On a knee brace, the limits of bending are set by hand. This part holds the steel pin that makes one limit. Sizes are from the hinge axis and the hinge's middle plane.

- Pin: 2.5 × 16 mm, parallel to the axis at radius 30.5 mm, its outer end 8.2 mm from the middle plane.
- The pin rests in open notches of two plates, 32 mm in radius, with outer faces 5 mm from the middle plane. Drawn out 4 mm, it is free to swing to another notch.
- The part slides radially on an acetal hub 12 mm square and 3.1 mm thick, centred on the axis.
- A 2.8 mm spring, 14 mm long with the pin home, pushes from the hub's side away from the pin with 2.5 N and draws the pin inward.
- On the hinge's outer face, a cover of 33 mm radius leaves 3.5 mm above the plate. On the knee side, where half of these parts have their leg, a knee plate of 42 mm radius leaves at least as much; its rim is 10.3 mm from the middle plane.
- The plates carry the knee's load; this part feels only spring and fingers.
- 8,000 a year.

Only the spring and a hand load this part, so it can be plastic. Acetal on an acetal hub is not the best sliding pair, but under so light a spring, and moved only to set a limit, it slides well enough. A two-part mould forms grip, window and pin hole together.

The leg is 3 mm thick, thinner than the hub, so it stays free under the cover. Its window is 12.3 mm wide, 0.15 mm clear on each side of the hub. The window ends 10 mm behind the axis, so the hub stops the pull after exactly 4 mm. A narrower pocket behind it houses the spring.

The pin is pressed into a 2.42 mm hole, a grip of 0.08 mm.

The oval grip, 15 × 4 mm, starts at radius 37 mm. That is 4 mm outside the cover, so finger and thumb get behind it from the outer side; toward the knee, the knee plate reaches past it, about 2 mm off its end. It runs 16.4 mm across the hinge's thickness, with 0.6° of draft.

The model, in CadQuery:

```python
"""Stop. Its leg slides on the hub and holds pin and spring; the oval grip stands clear of the rim, so that finger and thumb get behind it."""

import cadquery as cq

PLAY = 0.2
GATE_FLAT = 0.45  # room for the vestige of a gate
PLATE_T = 2.5
PLATE_GAP = 5
PLATE_Z = PLATE_GAP / 2 + PLATE_T
PIN_D = 2.5
PIN_R = 30.5
PIN_GRIP = 0.08
STOP_PULL, STOP_LEG_T, STOP_TAIL = 4, 3, 23
GRIP_W, GRIP_T, GRIP_R, GRIP_NECK_W = 15, 4, 39, 8
STOP_Z0 = PLATE_Z + PLAY
STOP_Z1 = STOP_Z0 + STOP_LEG_T
HUB_W = 12
STOP_W = 17
STOP_SPRING_D = 2.8
STOP_SPRING_L = 14


def both_sides(half):
    """The corners of an outline that is symmetric about its Y axis."""
    return [*half, *[(-x, y) for x, y in half[::-1]]]


def stop_window():
    window, spring, end = HUB_W / 2 + 0.15, STOP_SPRING_D / 2 + 0.3, -HUB_W / 2 - STOP_PULL
    corners = both_sides([(spring, -HUB_W / 2 - STOP_SPRING_L), (spring, end - 2.4), (spring + 2.4, end), (window, end), (window, HUB_W / 2 + GATE_FLAT + PLAY)])
    return cq.Workplane("XY").polyline(corners).close().extrude(STOP_Z1)


plan = both_sides([(5, -STOP_TAIL), (STOP_W / 2, -HUB_W), (STOP_W / 2, HUB_W), (GRIP_NECK_W / 2, PIN_R - 3), (GRIP_NECK_W / 2, GRIP_R)])
leg = (
    cq.Workplane("XY", origin=(0, 0, STOP_Z0))
    .polyline(plan)
    .close()
    .extrude(STOP_LEG_T)
    .edges("|Z and <Y")
    .fillet(1)
)
grip = (
    cq.Workplane("XY", origin=(0, GRIP_R, STOP_Z1))
    .slot2D(GRIP_W, GRIP_T)
    .extrude(-2 * STOP_Z1, taper=0.6)
)
pin_hole = cq.Workplane("XY", origin=(0, PIN_R, 0)).circle((PIN_D - PIN_GRIP) / 2).extrude(STOP_Z1)

result = (
    leg.union(grip)
    .faces("<Z")
    .edges()
    .fillet(1)
    .cut(stop_window())
    .cut(pin_hole)
)
```
